This is the wheel rim of a 120 kg inspection robot that turns by skidding; 240 are needed a year. Taking the hub's outer face as datum, the hub is 78 mm across with a 38 mm pilot 4 mm high and four M8 threads on a 56 mm circle, and a bond-on tyre, 340 mm outside and 100 mm wide, has a 256 mm bore that reaches from 71 mm inboard to 13 mm outboard, where it ends against a 268 mm shoulder. A fixed bearing housing 66 mm across comes within 14 mm of the datum from inboard, and an 84 mm cap sits on the rim's outer face. When the robot rocks onto two wheels, one carries 590 N, with 410 N sideways at the tread and up to 70 N m of drive torque, on wet floors from -10 to 60 °C.

The tyre has to sit inboard of the hub face, round a bearing housing, so the rim is a deep drum with its disc near the outer end. Turning that from solid would waste most of the billet, and 240 a year pay for a pattern, so it is sand cast in A356.

The drum's inside keeps 2 degrees of draft, which takes the wall from 7.5 mm at the disc to 5 mm at the open end. Eight windows between 57 and about 100 mm radius are cast in, opening 3 degrees toward the back. They save roughly 0.25 kg and need no milling.

Two chuckings on the lathe then true the tyre's 256 mm bed, the 6 mm lip that stops it, the 38 mm bore and the hub face. The disc is 8 mm thick with four 9 mm holes. The windows start 15 mm outside the cap's edge, so the cap seats on whole metal. Powder coat covers the rest, with the fitted faces masked.

CAD program (CadQuery, mm):

```python
"""Rim."""

import math
import cadquery as cq

RIM_D, RIM_SEAT_D, RIM_INSIDE_D, RIM_W, RIM_LIP = 268, 256, 244, 90, 6
RIM_DISC, RIM_RECESS, RIM_DRAFT = 8, 11, 2
WINDOWS = 8
WINDOW_R = (57, 99)
WINDOW_HALF = (12, 23)
HUB_PILOT_D = 38
HUB_PCD = 56
CLEAR = {3: 3.4, 4: 4.5, 5: 5.5, 6: 6.6, 8: 9}


def outline(corners, plane="XY", offset=0):
    """A closed wire through corners (u, v), or (u, v, radius) where they are rounded."""
    points = [cq.Vector(*c[:2]) for c in corners]
    wire = cq.Workplane(plane).workplane(offset=offset)
    for k, (p, c) in enumerate(zip(points, corners)):
        radius = c[2] if len(c) > 2 else 0
        start = p
        if radius:
            a, b = (points[k - 1] - p).normalized(), (points[(k + 1) % len(points)] - p).normalized()
            half = math.acos(max(-1, min(1, a.dot(b)))) / 2
            back = radius / math.tan(half)
            start = p + a * back
        wire = wire.lineTo(start.x, start.y) if k else wire.moveTo(start.x, start.y)
        if radius:
            wire = wire.threePointArc(p + (a + b).normalized() * (radius / math.sin(half) - radius), p + b * back)
    return wire.close()


RIM_FACE = RIM_DISC + RIM_RECESS
RIM_BACK = RIM_FACE - RIM_W
RIM_BACK_R = RIM_INSIDE_D / 2 - 1.5 - RIM_BACK * math.tan(math.radians(RIM_DRAFT))
RIM_WINDOW = [(WINDOW_R[0], -WINDOW_HALF[0], 4), (WINDOW_R[1] - 2, -WINDOW_HALF[1], 4), (WINDOW_R[1] + 1, 0, 90), (WINDOW_R[1] - 2, WINDOW_HALF[1], 4), (WINDOW_R[0], WINDOW_HALF[0], 4)]


def rim_windows(start, end):
    """The cast windows: true to size on the disc's face, and opening 3 degrees toward its back."""
    middle, flare = sum(WINDOW_R) / 2, math.tan(math.radians(3)) / 17

    def section(z):
        grown = 1 + flare * (RIM_DISC - z)
        return outline([(middle + (u - middle) * grown, v * grown, r * grown) for u, v, r in RIM_WINDOW], offset=z).val()

    window = cq.Solid.makeLoft([section(start), section(end)], True)
    return [window.rotate((0, 0, 0), (0, 0, 1), 360 * k / WINDOWS) for k in range(WINDOWS)]


def make_rim():
    """z = 0 is the face that lies on the hub."""
    lip, bed, bore = RIM_D / 2, RIM_SEAT_D / 2, HUB_PILOT_D / 2
    rim = outline(
        [(bore + 0.7, 0), (RIM_INSIDE_D / 2 - 1.5, 0, 5), (RIM_BACK_R, RIM_BACK), (bed - 1, RIM_BACK), (bed, RIM_BACK + 2), (bed, RIM_FACE - RIM_LIP),
         (lip, RIM_FACE - RIM_LIP), (lip, RIM_FACE, 2), (RIM_INSIDE_D / 2 + 1, RIM_FACE), (RIM_INSIDE_D / 2 - 3, RIM_DISC, 3), (bore, RIM_DISC), (bore, 0.7)],
        "XZ",
    ).revolve(360, (0, 0, 0), (0, 1, 0))
    for window in rim_windows(-1, RIM_DISC + 1):
        rim = rim.cut(cq.Workplane(obj=window))
    hub_holes = cq.Workplane("XY").polarArray(HUB_PCD / 2, 45, 360, 4).circle(CLEAR[8] / 2).extrude(RIM_DISC)
    return rim.cut(hub_holes)


result = make_rim()
```
